Holder for an automatic spray gun on a robot's bracket. x runs along the gun toward its nozzle, and z is measured from the robot's tool face, negative toward the bracket.

1. Gun: axis at z = -42. Its barrel is 34 mm in diameter from x = 158 to 193; there a shoulder begins its body, 38 mm wide and 40 mm high.
2. Bracket: a flat face at z = -95, 56 mm wide, ending at x = 203, with two 5.5 mm holes at x = 183, y = ±12 for screws from below.
3. The gun comes out forward for cleaning, and must return to the same distance and the same fan angle without measuring.
4. One hexagon key must free it, from the side.
5. Load: 120 N at the gun in a sudden stop.
6. Wet paint mist, and daily handling. 200 a year.

I mill the clamp from 6061 flat bar, tumble it to break its edges and anodise it against wet paint. It is one block, 30 mm long, 45 mm wide and 83 mm high, on two M5 threads 10 mm deep.

The barrel sits in a 34.1 mm bore. A 1.5 mm slit from the top down to the bore lets one M5 screw, entered from the side, close it. The 5.4 mm walls beside the bore can flex for that. The screw's head is sunk in the block.

For the return position, the gun's shoulder meets the clamp's front face at x = 193, which sets the distance. Below the gun the block runs on for 5 mm as a ledge. It lies 0.05 mm under the flat of the body, so the gun can roll by only about a quarter of a degree and the fan keeps its angle. A 30° lead-in, 2 mm long, guides the barrel back in.

The model, in build123d:

```python
"""Gun clamp."""

import math
from collections import namedtuple
from functools import cache
from build123d import *

PITCH = {3: 0.5, 4: 0.7, 5: 0.8, 6: 1, 8: 1.25}
CLEARANCE = {3: 3.4, 4: 4.5, 5: 5.5, 6: 6.6, 8: 9}
COUNTERBORE = {3: 6, 4: 7.5, 5: 9.5}
DRILL_POINT = 140
BRACKET_DROP = 95
GUN_Z = -42
GUN_BARREL = 34
GUN_BODY = (193, 255)
GUN_BODY_H = 40
CLAMP_L, CLAMP_W, CLAMP_TOP, CLAMP_CHAMFER = 30, 45, -12, 4
CLAMP_PLAY, CLAMP_LEAD, CLAMP_LEAD_ANGLE = 0.1, 2, 30
LEDGE_L, LEDGE_Z = 5, GUN_Z - (GUN_BODY_H + CLAMP_PLAY) / 2  # the gun's shoulder seats on the clamp, and this ledge under its body sets the fan's angle
CLAMP_X = GUN_BODY[0] + LEDGE_L - CLAMP_L / 2
CLAMP_SLIT, CLAMP_SCREW_Z, CLAMP_SCREW_SEAT, CLAMP_FEET = 1.5, -19.5, 11, 12


def corners(profile):
    """A profile's (diameter, z) or (diameter, z, chamfer) corners as (radius, z) points."""
    points, out = [Vector(p[0] / 2, p[1]) for p in profile], []
    for k, (p, corner) in enumerate(zip(points, profile)):
        sides = (points[k - 1], points[(k + 1) % len(points)])
        out += [p + (q - p).normalized() * corner[2] for q in sides] if len(corner) > 2 else [p]
    return [(p.X, p.Y) for p in out]


def section(profile, plane=Plane.XZ):
    """The half section of a round piece."""
    with BuildSketch(plane) as half:
        with BuildLine():
            Polyline(*corners(profile), close=True)
        make_face()
    return half.sketch


Holes = namedtuple("Holes", "places d depth thread pitch thread_depth counterbore countersink reamed", defaults=(0, 0, 0, None, 0, False))


def tapped(places, m, depth, through=False, pitch=None):
    pitch = pitch or PITCH[m]
    return Holes(places, m - pitch, depth if through else depth + 3 * pitch, m, pitch, depth)


def clearance(places, m, depth, counterbore=0):
    return Holes(places, CLEARANCE[m], depth, counterbore=(COUNTERBORE[m], counterbore) if counterbore else None)


def cut_holes(*patterns):
    """Cuts each pattern of holes into the part that is being built."""
    for h in patterns:
        wall = [(h.thread, 1), (h.thread, -h.thread_depth), (h.d, -h.thread_depth)] if h.thread else [(h.d, 1)]
        if h.thread and h.thread_depth == h.depth:
            wall = wall[:2]
        if h.counterbore:
            wall = [(h.counterbore[0], 4), (h.counterbore[0], -h.counterbore[1]), (wall[0][0], -h.counterbore[1]), *wall[1:]]
        if h.countersink:
            wall = [(h.countersink + 2, 1), (h.d, (h.d - h.countersink) / 2)]
        tip = -h.depth - h.d / 2 / math.tan(math.radians(DRILL_POINT / 2))
        tool = Solid.revolve(section([(0, wall[0][1]), *wall, (h.d, -h.depth), (0, tip)]).face(), 360, Axis.Z)
        with Locations(*h.places):
            add(tool, mode=Mode.SUBTRACT)


DOWN = (Align.CENTER, Align.CENTER, Align.MAX)


def gun_clamp_holes():
    side = Pos(CLAMP_X - LEDGE_L / 2, -CLAMP_W / 2, CLAMP_SCREW_Z) * Rot(90, 0, 0)
    return [tapped([Pos(CLAMP_X, y, -BRACKET_DROP) * Rot(180, 0, 0) for y in (-CLAMP_FEET, CLAMP_FEET)], 5, 10),
            tapped([side], 5, CLAMP_W, through=True), clearance([side], 5, CLAMP_W / 2 - 1, counterbore=CLAMP_W / 2 - CLAMP_SCREW_SEAT)]


@cache
def make_gun_clamp():
    bore, seat = (GUN_BARREL + CLAMP_PLAY) / 2, GUN_BODY[0]
    with BuildPart() as clamp:
        with BuildSketch(Plane.YZ.offset(CLAMP_X)) as face:
            with Locations((0, CLAMP_TOP)):
                Rectangle(CLAMP_W, BRACKET_DROP + CLAMP_TOP, align=(Align.CENTER, Align.MAX))
                chamfer(face.vertices().group_by(Axis.Y)[-1], CLAMP_CHAMFER)
                Rectangle(CLAMP_SLIT, CLAMP_TOP - GUN_Z, align=(Align.CENTER, Align.MAX), mode=Mode.SUBTRACT)
            with Locations((0, GUN_Z)):
                Circle(bore, mode=Mode.SUBTRACT)
        extrude(amount=CLAMP_L / 2, both=True)
        with Locations((seat, 0, LEDGE_Z)):
            Box(LEDGE_L, CLAMP_W, BRACKET_DROP, align=(Align.MIN, Align.CENTER, Align.MIN), mode=Mode.SUBTRACT)
        with Locations(Pos(seat, 0, GUN_Z) * Rot(0, 90, 0)):
            Cone(bore, bore + CLAMP_LEAD * math.tan(math.radians(CLAMP_LEAD_ANGLE)), CLAMP_LEAD, align=DOWN, mode=Mode.SUBTRACT)
        cut_holes(*gun_clamp_holes())
    return clamp.part


result = make_gun_clamp()
```
